Four of these posts hold the optics deck of a bench instrument above its base plate.

- Base and deck are 8 mm plates that must stay parallel, 210 mm apart between their facing sides. Each has a 6.6 mm hole on the post's axis, for M6 x 20 screws from outside.
- The deck and its load weigh about 16 kg. A clamp drive on it can push it upward with about 900 N if it stalls.
- One post is also the end stop of a swinging arm, 44 mm wide. This post's axis is 46.5 mm from the arm's shaft. The arm's side must touch it when the arm's centre line is 43.5° from the line between shaft and post. It hits with up to 59 N, about 143 mm above the base.
- All four should be the same part.
- The instrument has to be carried, so weight counts.
- Indoors, dry.
- 1600 a year.

The stop fixes the diameter. At the touching angle the post's axis is 46.5 x sin 43.5° = 32 mm from the arm's centre line, and half the arm takes 22 mm. That leaves a 10 mm radius, so all four posts are 20 mm round bar.

This is ample for the loads. Even if one post took the whole 900 N, the section round its M6 thread would see 900 / 286 mm² = 3.1 MPa. The arm's 59 N bends the post by less than 0.02 mm, even with its ends taken as hinges.

So aluminium will do. A post weighs 66 cm³ x 2.7 = 0.18 kg; four in steel would add about 1.4 kg.

The length is what needs care, because it sets the deck level. Bar of the right diameter is faced at both ends to 210 mm, and its outside needs no turning. Each end has an M6 thread 15 mm deep, for the 12 mm of screw that comes through the plate, and a 0.5 mm chamfer.

CAD program (OpenSCAD, mm):

```openscad
// Deck post.

$fn = 96;

PLATE_T = 8;
BASE_Z = 42;
DECK_Z = 260;
UNDER_DECK = DECK_Z - PLATE_T;
POST_D = 20;
CHAMFER = 0.5;
THREAD_D = 6;
THREAD_PITCH = 1;
THREAD_DEPTH = 15;
eps = 0.01;

d = POST_D;
length = UNDER_DECK - BASE_Z;


// A rod standing on z = 0, both ends chamfered.
module rod(d, length, c) {
    hull() {
        cylinder(d = d - 2 * c, h = length);
        translate([0, 0, c]) cylinder(d = d, h = length - 2 * c);
    }
}

// A hole down from z = 0.
module drill(d, depth) {
    translate([0, 0, -depth]) cylinder(d = d, h = depth + eps);
}

// Blind thread, its core hole three pitches deeper.
module tap(d, pitch, depth) {
    drill(d, depth);
    drill(d - pitch, depth + 3 * pitch);
}


difference() {
    rod(d, length, CHAMFER);
    mirror([0, 0, 1]) tap(THREAD_D, THREAD_PITCH, THREAD_DEPTH);
    translate([0, 0, length]) tap(THREAD_D, THREAD_PITCH, THREAD_DEPTH);
}
```
